- Closes a treadmill console from behind and carries everything in and on it.
- Datum: middle of the lower edge, x across, y up. Millimetres.
- Front shell: a shield shape, half-widths 104 at y 0, 134 at 112, and 188 from 210 to 503, with its peak at 514, all before rounding. The corners' radii are 16, 400, 30 and 10 from the foot up, and 2500 at the peak, which leaves the crown at y 509.7. Four bosses for 4.2 screws at (±160, 476) and (±80, 40).
- Pole, in front of this part and inside the shell: M6 at (0, 40) and (0, 190).
- Panel computer, 1.2 kg and 12 W: M4 on a 75 square about (0, 360), its top at y 449.
- M4 pairs: handset cradle at (95, 215 ±35), stop button at (105, 450 ±15), both behind with a cable each; radio receiver inside at (-100 ±25, 215).
- The stop button is struck downward with 150 N, on a head 40 across that begins 3 behind this part and ends at y 503.
- Air can enter at the shell's foot.
- Yearly need: 60.

Every load ends at the two pole screws, so one stiff plate should join them to all the devices. I choose 1.5 mm S235. The blow on the stop button acts nearly in the plate's plane, where sheet is strong. But at the brief's height the button's head ends 4.5 mm below the plate's edge beside it, which is at y 507.5, so a flat hand lands on the edge first and may not stop the machine. I therefore depart from the brief and set the button's two screw holes and its cable hole 20 mm higher, at y 455, 485 and 470; the head then ends at y 523, 15.5 mm above the edge. The button and its cable's end go up with the holes, and no other part has to change.

The plate follows the shell's outline and stays flat, which makes it a single laser-cut piece without bends. The same cut gives all the holes: 4.5 mm for the M4 and shell screws, 6.6 mm for the pole. Two 8 mm holes lead the cables to cradle and stop button.

The computer's 12 W need a way out. Eight upright slots, 4 x 24 mm, lie about y 465, just above its top, so warm air rises through them while fresh air enters at the foot. The edges are brushed before powder coating, because hands reach round them.

The model, in CadQuery:

```python
"""Console back. ."""

import math
import cadquery as cq

VENT_PITCH = 16
VENTS = 8
POLE_BOLT_Z = (40, 190)
BACK_T = 1.5
CONSOLE_SIDE = [(104, 0, 16), (134, 112, 400), (188, 210, 30), (188, 503, 10)]  # half width, height, corner radius
CONSOLE_CROWN = 514
WINDOW_Z = 360
VESA = 75
BOSS_AT = [(-160, 476), (160, 476), (-80, 40), (80, 40)]
CRADLE_AT = (95, 215)
CRADLE_PITCH = 70
STATION_AT = (105, 470)  # 20 above the brief's place, so that a flat hand meets the button before the plate's edge
STATION_PITCH = 30
RECEIVER_AT = (-100, 215)
RECEIVER_PITCH = 50
CLEAR = {2.5: 2.9, 3: 3.4, 4: 4.5, 5: 5.5, 6: 6.6, 8: 9, 10: 11, 12: 13.5}


def outline(*points):
    """A closed profile through points (x, y, radius); the third number rounds that corner."""
    spots = [cq.Vector(x, y) for x, y, _ in points]
    profile = cq.Workplane("XY")
    for k, here in enumerate(spots):
        radius = points[k][2]
        a = (spots[k - 1] - here).normalized()
        b = (spots[(k + 1) % len(spots)] - here).normalized()
        half = a.getAngle(b) / 2
        run = radius / math.tan(half)
        first, following = here + a * run, here + b * run
        middle = here + (a + b).normalized() * (radius / math.sin(half) - radius)
        profile = profile.lineTo(first.x, first.y) if k else profile.moveTo(first.x, first.y)
        profile = profile.threePointArc((middle.x, middle.y), (following.x, following.y))
    return profile.close()


def shield():
    """The console's outline."""
    other_side = [(-x, y, r) for x, y, r in CONSOLE_SIDE[::-1]]
    return outline(*CONSOLE_SIDE, (0, CONSOLE_CROWN, 2500), *other_side)


vesa_at = [(x, WINDOW_Z + y) for x in (-VESA / 2, VESA / 2) for y in (-VESA / 2, VESA / 2)]
vents_at = [((k - (VENTS - 1) / 2) * VENT_PITCH, WINDOW_Z + 105) for k in range(VENTS)]
mounts_at = [
    (x, y + side * pitch / 2)
    for (x, y), pitch in ((CRADLE_AT, CRADLE_PITCH), (STATION_AT, STATION_PITCH))
    for side in (-1, 1)
]
receiver_at = [(RECEIVER_AT[0] + side * RECEIVER_PITCH / 2, RECEIVER_AT[1]) for side in (-1, 1)]

back = (
    shield()
    .extrude(-BACK_T)
    .pushPoints(BOSS_AT + vesa_at + mounts_at + receiver_at)
    .hole(CLEAR[4])
    .pushPoints([(0, z) for z in POLE_BOLT_Z])
    .hole(CLEAR[6])
    .pushPoints([CRADLE_AT, STATION_AT])
    .hole(8)
    .pushPoints(vents_at)
    .slot2D(24, 4, 90)
    .cutBlind(-BACK_T)
)

result = back
```
